This seal keeps grain dust out of a robot's electronics, between the deck's steel rim and a flat lid. Take the middle of the lid as datum, with x across and y along.

- Lid: 300 x 607 mm. Opening below it: 254 x 561 mm, with 12 mm corners.
- The lid comes to rest on metal posts that hold it 2.5 mm above the rim.
- The posts are 7.1 mm in diameter and stand at x ±138.5, y -292, -128.3, 35.5, 203.5 and 292, and at x 0, y ±292.
- The lid is 2.5 mm aluminium and the screws are M4, so the seal must close under light pressure.
- The lid comes off for service and goes back on the same seal.
- Needed: 30 a year.

The posts fix the gap at 2.5 mm, so the seal's thickness decides how hard it presses. Closed-cell foam 3.5 mm thick is squeezed by 1 mm, or 29 percent. That is soft enough for a thin lid, and the posts keep the screws from crushing it.

I cut it as one closed frame, so no corner has a joint that could leak. It follows the opening inside and stays 1 mm within the lid's edge outside, which makes it 22 mm wide all round.

The posts pass through 7.5 mm holes. Between each hole and the opening an unbroken band of 7.75 mm remains, so dust that creeps in under a screw's head and out over its post still meets foam. The post's thread runs on through the deck, past the foam; thread lock on the screw closes that way, and is put on afresh each time the lid goes back.

At 30 a year a laser does it without the cost of a die.

The model, in build123d:

```python
"""Lid gasket. The middle of the lid lies at x 0, y 160.5, and the rim at z 480."""

from build123d import *

SIDES = (-1, 1)  # right, left
POST_D = 7.1
POST_L = 4
TAIL_T = 1.5
HULL_HALF = 150
DECK_Z = 485
LID_T, GASKET_T, GASKET_GAP = 2.5, 3.5, POST_L - TAIL_T  # the lid stops on its posts with the foam squeezed 29%
RIM_Z = DECK_Z - LID_T - GASKET_GAP
BROW_Y = -143
TAIL_Y, TAIL_BEVEL = 483, 17
HATCH_HALF, HATCH_FRONT, HATCH_REAR = 127, -120, 441
LID_REAR = TAIL_Y - TAIL_BEVEL - 2
LID_EDGE, LID_BESIDE_ARCH = 11.5, 15
ARCH_Y, ARCH_DEEP = 280, 138
UP = (0, 0, 1)


def at(point, way=UP):
    """A place at a point, with its z along a way."""
    return Location(Plane(point, z_dir=way))


LID_FORE, LID_AFT = BROW_Y + LID_EDGE, LID_REAR - LID_EDGE
LID_AT_ARCH = [ARCH_Y + k * (ARCH_DEEP / 2 + LID_BESIDE_ARCH) for k in SIDES]
LID_ROWS = (LID_FORE, (LID_FORE + LID_AT_ARCH[0]) / 2, *LID_AT_ARCH, LID_AFT)
LID_SCREWS = [at((k * (HULL_HALF - LID_EDGE), y, DECK_Z)) for k in SIDES for y in LID_ROWS] + [at((0, y, DECK_Z)) for y in (LID_FORE, LID_AFT)]

with BuildPart() as p:
    with BuildSketch(Plane.XY.offset(RIM_Z)):
        with Locations((0, (BROW_Y + LID_REAR) / 2)):
            RectangleRounded(2 * HULL_HALF - 2, LID_REAR - BROW_Y - 2, 2)
        with Locations((0, (HATCH_FRONT + HATCH_REAR) / 2)):
            RectangleRounded(2 * HATCH_HALF, HATCH_REAR - HATCH_FRONT, 12, mode=Mode.SUBTRACT)
    extrude(amount=GASKET_T)
    with Locations(*LID_SCREWS):
        Hole(POST_D / 2 + 0.2, 8)

result = p.part
```
